Under each arm of a toy quadcopter a gear wheel turns in an open recess. Design its cover, which also has to clamp the motor's holder to the shell. Datum: rotor axis, with z = 0 at the body's seam; the motor's axis is at x = -10.83.

1. A 4 mm rod must not get through, but dirt should fall out.
2. The shell's rim is at z = -11.6: a teardrop with an inside radius of 12.6 round the rotor and 5.0 round the motor, about 0.8 mm wide.
3. The holder's plate lies on the shell's floor, with its edge at radius 10.95 and its top at z = -5.75. Openings 3.4 mm wide lead to it at bearings of ±45 and ±113 degrees, from radius 9 to 12.5.
4. Moving parts reach down to z = -11.7; the wheel's radius is 9.65.
5. Stay above the belly, z = -16.5.
6. It is fitted from below, after the shells' screws and before the propeller, and comes off with a firm pull.
7. 400,000 a year.

A shallow ABS dish follows the shell's rim, 1.1 mm thick, with its floor's inner face at z = -12.5. That leaves 0.8 mm under the lowest moving part.

Two rings of slots, 2.7 and 2.0 mm wide, stop the rod and let dirt out. Four spokes of 2.4 mm cross them.

Four hooks rise through the openings, with barbs that reach 0.4 mm over the plate's edge. The shell's floor is then held between plate and grille, without a screw. The hooks stand 0.1 mm clear of the plate, so the ramps of barbs that started level with its top would pass 0.06 mm above its edge, and the holder could lift by that much. The barbs therefore start 0.15 mm lower. They press on the edge, which keeps the hooks bent by 0.15 mm and leaves the barbs 0.25 mm over the plate. Each hook is 3 mm wide, 0.95 mm thick and 6.6 mm long to its barb, but a block joins its lowest 0.9 mm to the dish's wall, so only 5.7 mm bends. Bending it by 0.4 mm strains it by 1.5 x 0.95 x 0.4 / 5.7² = 1.8%; the 0.15 mm that stays is 0.7%, and ABS slowly loses part of that press, but not all. ABS yields at a little over 2%, so the hooks bear being taken off now and then, but not often. The barbs catch on a ramp, which takes up tolerance and lets go under a firm pull.

A window at the foot of each hook lets the mould form the barb without a slide.

The model, in CadQuery:

```python
"""Gear grille."""

import math
import cadquery as cq

WALL = 0.8  # of the polypropylene shells and caps
SMALL_WALL = 0.95
COVER_WALL = 1.1
DRAFT = math.tan(math.radians(0.7))
FIT = 0.1  # play on each side of a moulded seat
POD_BOTTOM = -7.5
POD_FLOOR = POD_BOTTOM + WALL
MODULE = 0.3
PINION_TEETH = 9
GEAR_TEETH = 63
CENTRES = MODULE * (PINION_TEETH + GEAR_TEETH) / 2 + 0.03  # 0.1 closer the teeth still run free, 0.1 wider they still overlap
MOTOR_FACE = POD_FLOOR + SMALL_WALL
PLATE_R = 10.95
GRILLE_R, GRILLE_LOBE, GRILLE_Z, COLLAR_Z = 13.3, 5.7, -13.6, -11.6
GRILLE_SLOTS, SPOKE, GRILLE_DIMPLE = ((3.2, 5.9), (9, 11)), 2.4, -14
GRILLE_HOOKS, HOOK_W, BARB, BARB_RAMP = (45, 113, -45, -113), 3, 0.5, 0.3
HOOK_PRESS = 0.15  # the barbs start so far under the plate's top, so that their ramps press on its edge


def block(x0, x1, y0, y1, z0, z1):
    return cq.Workplane("XY", origin=(x0, y0, z0)).box(x1 - x0, y1 - y0, z1 - z0, centered=False)


def post(x, y, d, root, tip, draft):
    """A round boss or core pin, d across at its tip and drafted toward its root."""
    high = abs(tip - root)
    cone = cq.Solid.makeCone(d / 2 + draft * high, d / 2, high, cq.Vector(x, y, root), cq.Vector(0, 0, tip - root))
    return cq.Workplane(obj=cone)


def drop(r, lobe, z0, z1):
    """The teardrop round a rotor axis and its motor, from z0 to z1."""
    lean = math.asin((r - lobe) / CENTRES)
    nx, ny = -math.sin(lean), math.cos(lean)
    return (
        cq.Workplane("XY", origin=(0, 0, z0))
        .moveTo(r * nx, -r * ny)
        .threePointArc((r, 0), (r * nx, r * ny))
        .lineTo(lobe * nx - CENTRES, lobe * ny)
        .threePointArc((-lobe - CENTRES, 0), (lobe * nx - CENTRES, -lobe * ny))
        .close()
        .extrude(z1 - z0)
    )


def hook(high, wide, thick, barb=BARB, ramp=BARB_RAMP, sunk=0.5):
    """A snap arm on z = 0 whose barb points to +x. From that height it catches on a ramp, which takes up tolerance and lets go under a firm pull."""
    lean, tip = DRAFT * (high + sunk), high + ramp + 1.2
    spread = 2 * DRAFT * (tip + sunk)
    sides = (
        cq.Workplane("XY", origin=(0, 0, -sunk))
        .rect(6 + spread, wide + spread)
        .workplane(offset=tip + sunk)
        .rect(6, wide)
        .loft(ruled=True)
    )
    return (
        cq.Workplane("XZ")
        .polyline([
            (-thick - lean, -sunk),
            (-lean, -sunk),
            (0, high),
            (barb, high + ramp),
            (barb, high + ramp + 0.2),
            (-0.15, tip),
            (-thick + (tip - high) * DRAFT, tip),
        ])
        .close()
        .extrude(wide, both=True)
        .intersect(sides)
    )


def make_gear_grille():
    top = GRILLE_Z + COVER_WALL
    grille = drop(GRILLE_R, GRILLE_LOBE, GRILLE_Z, COLLAR_Z).faces("<Z").edges().fillet(0.6)
    grille = grille.cut(drop(GRILLE_R - COVER_WALL, GRILLE_LOBE - COVER_WALL, top, COLLAR_Z))

    slots = cq.Sketch()
    for inner, outer in GRILLE_SLOTS[::-1]:
        slots = slots.circle(outer).circle(inner, mode="s")
    for angle in (0, 90):
        slots = slots.rect(2 * GRILLE_R, SPOKE, angle=angle, mode="s")
    slots = slots.vertices().fillet(0.5).reset()
    grille = grille.cut(cq.Workplane("XY", origin=(0, 0, GRILLE_Z)).placeSketch(slots).extrude(COVER_WALL))

    grille = (
        grille.union(post(0, 0, 4.6, GRILLE_Z, GRILLE_Z - 0.5, 0.6))
        .union(post(GRILLE_DIMPLE, 0, 2.6, top, top + 0.25, 1))
        .cut(post(GRILLE_DIMPLE, 0, 1.4, GRILLE_Z - 0.1, GRILLE_Z + 0.15, 3))
    )

    pad = block(PLATE_R + 0.4, GRILLE_R - 0.5, -HOOK_W / 2, HOOK_W / 2, top, COLLAR_Z)
    window = block(PLATE_R - 1, PLATE_R + FIT + 0.11, -HOOK_W / 2 - 0.15, HOOK_W / 2 + 0.15, GRILLE_Z, top)
    arm = (
        hook(MOTOR_FACE - HOOK_PRESS - top, HOOK_W, SMALL_WALL)
        .rotate((0, 0, 0), (0, 0, 1), 180)
        .translate((PLATE_R + FIT, 0, top))
    )
    for a in GRILLE_HOOKS:
        turn = (0, 0, 0), (0, 0, 1), a
        grille = grille.union(pad.rotate(*turn)).cut(window.rotate(*turn)).union(arm.rotate(*turn))
    return grille


result = make_gear_grille()
```
